The operator of a rotary table turns its handwheel by a grip that spins in the hand.

- It runs on a fixed steel axle, 12.8 mm in diameter. The free length between the handwheel's rim and the axle's 16 mm head is 77.3 mm.
- Hand force up to 100 N, at up to 120 turns a minute, often for long feeding cuts.
- It must spin freely without rattling, and help keep a wet hand from sliding off its end.
- Wet with oil and coolant; it should wipe clean.
- 600 a year.

A grip that is cranked for minutes at a time should fill the palm and get thinner toward the wheel. This one starts at a 16.5 mm neck, swells in one arc over the first 54 mm to 21.5 mm, and then runs straight. The swell helps keep the hand from sliding off the end.

The bore is 13 mm, 0.2 mm over the axle. At 77 mm long, the handle has 0.3 mm of end play. The neck still has 1.75 mm of wall around the bore, backed by the axle inside it.

Free-cutting steel turns and drills cleanly in one chucking, and the chrome wipes clean. Plain steel on an oiled axle is enough here: 100 N over 12.8 × 77 mm is 0.1 MPa.

The part in CadQuery (millimetres):

```python
"""Handle."""

import cadquery as cq

HANDLE_L = 77
HANDLE_D = 21.5
HANDLE_NECK = 16.5
AXLE_D = 13


def grip_section(neck, d, length):
    """A grip that swells from its neck in one arc, and then runs straight."""
    return (
        cq.Workplane("XZ")
        .moveTo(neck / 2, 0)
        .lineTo(0, 0)
        .lineTo(0, length)
        .lineTo(d / 2 - 1, length)
        .lineTo(d / 2, length - 1)
        .lineTo(d / 2, 0.7 * length)
        .tangentArcPoint((neck / 2, 0), relative=False)
        .close()
    )


handle = (
    grip_section(HANDLE_NECK, HANDLE_D, HANDLE_L)
    .revolve(360, (0, 0), (0, 1))
    .faces(">Z")
    .workplane()
    .hole(AXLE_D)
)

result = handle
```
